Design the frame round the lit chest window of a toy robot. It carries a clear lens and a lamp board, and is laid in as two body shells close round it.

Coordinates: x from the robot's middle, z above the floor, y backward from the waist axis.

- The torso is round, 35.2 mm in radius at z = 70 and 32.2 mm at z = 94, with 2 mm walls.
- The shells leave an opening whose half outline (x, z) is (0, 70.9), (24.3, 71.5), (26, 73.5), (26, 82), (8, 98.3), (0, 98.5), plus 0.1 mm all round. At each side it ends at y = −20.95, part way through the wall, which leaves a ledge there.
- Ribs in the shells stand at y = −20.85, from x = ±23 outward, z = 73 to 82.
- The lens shows as a field 29.6 mm wide from z = 74.6 to 94.6, its upper corners cut from (14.8, 88) to (7.3, 94.6). A skirt 0.7 to 0.8 mm larger lies behind.
- The lamp board is 44 × 13 mm, centred at z = 79.5, front at y = −21, with holes 38 mm apart for 2.3 × 6 mm tapping screws. It presses on the skirt.

Children will push and pry at it. 200,000 a year.

Nothing on the chest may come off, yet the frame should need no screws to the body. I let the shells trap it. It is an injection-moulded ABS piece that fills the opening, with a flange behind the shells' 2 mm wall. The flange laps the opening by about 0.8 mm along the bottom and the sloping top, and stops a pull; a ledge of the shells' wall at each side, 0.05 mm behind its flat back, stops a push. The shells' ribs, 0.15 mm behind, meet the back only at its lower corners; elsewhere they face the hollow, and stiffen the ledge.

In front it follows the torso's curve. An edge about 1.9 mm wide stands 1.5 mm proud of the skin, and the field inside it 1 mm, so the rim takes the knocks.

The piece is hollowed from behind to a front wall of about 1.4 mm. The lens drops in from the back: the window is 0.1 mm larger all round than the lens's field, and the larger skirt can't pass.

Two 4.7 mm posts, at x = ±19, end level with the back. The lamp board screws onto them and holds the lens in the same step. Everything opens along y, so the mould needs no slides.

CAD program (CadQuery, mm):

```python
"""Chest bezel. A frame with a raised edge. Its flange lies behind the shells' wall, and it carries the lens and the lamp board."""

import math
import cadquery as cq

SHELL = 2  # wall of head, torso and legs
PILOT = 1.85
BOSS_D = 4.7
WAIST_Z1 = 69.5
TORSO_R0, TORSO_R1, NECK_Z = 35.2, 31.4, 119
BEZEL = [(0, 70.9), (24.3, 71.5), (26, 73.5), (26, 82), (8, 98.3), (0, 98.5)]  # x, z of its left half; top and bottom lean for the draft of the shells, whose moulds open along x
BEZEL_PROUD, BEZEL_EDGE, BEZEL_EDGE_H, BEZEL_BACK = 1.5, 2, 0.5, -21
LENS = [(14.8, 74.6), (14.8, 88), (7.3, 94.6)]
LAMP_HOLES = 38
CHEST_LAMP_Z = 79.5


def slope(degrees):
    return math.tan(math.radians(degrees))


def both_sides(half):
    """A closed outline from its half on +x."""
    return half + [(-x, y) for x, y in half[::-1] if x]


def grown(points, by):
    """A counterclockwise polygon with each side moved outward."""
    sides = list(zip(points, points[1:] + points[:1]))
    normals = [cq.Vector(b[1] - a[1], a[0] - b[0], 0).normalized() for a, b in sides]
    moves = [(m + n) * (by / (1 + m.dot(n))) for m, n in zip(normals[-1:] + normals, normals)]
    return [(x + move.x, y + move.y) for (x, y), move in zip(points, moves)]


def prism(points, root, tip, draft=0.6):
    """An (x, z) polygon at y = -tip, which grows by its draft toward y = -root."""
    low = [cq.Vector(x, -root, z) for x, z in grown(points, abs(tip - root) * slope(draft))]
    high = [cq.Vector(x, -tip, z) for x, z in points]
    walls = [[low[k - 1], low[k], high[k], high[k - 1]] for k in range(len(points))]
    faces = [cq.Face.makeFromWires(cq.Wire.makePolygon(corners, close=True)) for corners in (low, high, *walls)]
    return cq.Workplane(obj=cq.Solid.makeSolid(cq.Shell.makeShell(faces)))


def peg(d, root, tip, at, draft=0.6):
    """A boss or a cored hole along y: d across at y = -tip, and wider by its draft toward y = -root."""
    x, z = at
    h = abs(tip - root)
    return cq.Solid.makeCone(d / 2 + h * slope(draft), d / 2, h, cq.Vector(x, -root, z), cq.Vector(0, root - tip, 0))


def pilot(mouth, floor, at):
    """The tapered hole in which a screw cuts its thread."""
    return peg(PILOT - 2 * abs(floor - mouth) * slope(0.55), mouth, floor, at, 0.55)


def torso_body(inset=0.0):
    """The torso above its waist, smaller all round by inset."""
    foot, neck, step = TORSO_R0 - inset, TORSO_R1 - inset, WAIST_Z1 + 0.2
    return (
        cq.Workplane("YZ")
        .moveTo(foot, step)
        .threePointArc((neck + 0.8, 94), (neck, NECK_Z))
        .lineTo(0, NECK_Z)
        .lineTo(0, step - 1)
        .lineTo(foot, step - 1)
        .close()
        .revolve(360, (0, 0, 0), (0, 1, 0))
    )


def chest_layer(inset, outline, more, back=BEZEL_BACK):
    """What the torso, smaller by inset, has within an outline on the chest; the outline is larger by more at the skin."""
    return torso_body(inset).intersect(prism(grown(both_sides(outline), more - 0.1), -back, 40))


def lens_window():
    return prism(grown(both_sides(LENS), 0.1), 24, 40, 0)


posts = [(way * LAMP_HOLES / 2, CHEST_LAMP_Z) for way in (1, -1)]

recess = prism(grown(both_sides(BEZEL), -BEZEL_EDGE), 22, 45, 0).cut(torso_body(BEZEL_EDGE_H - BEZEL_PROUD))

hollow = chest_layer(0.4, BEZEL, -1.5, BEZEL_BACK + 1)
for at in posts:
    hollow = hollow.cut(cq.Workplane(obj=peg(BOSS_D, 40, -BEZEL_BACK, at)))

bezel = (
    chest_layer(-BEZEL_PROUD, BEZEL, -0.1)
    .union(chest_layer(SHELL + 0.1, BEZEL, 0.9))
    .cut(recess)
    .cut(hollow)
    .cut(lens_window())
)
for at in posts:
    bezel = bezel.cut(cq.Workplane(obj=pilot(-BEZEL_BACK, 27.2, at)))

result = bezel
```
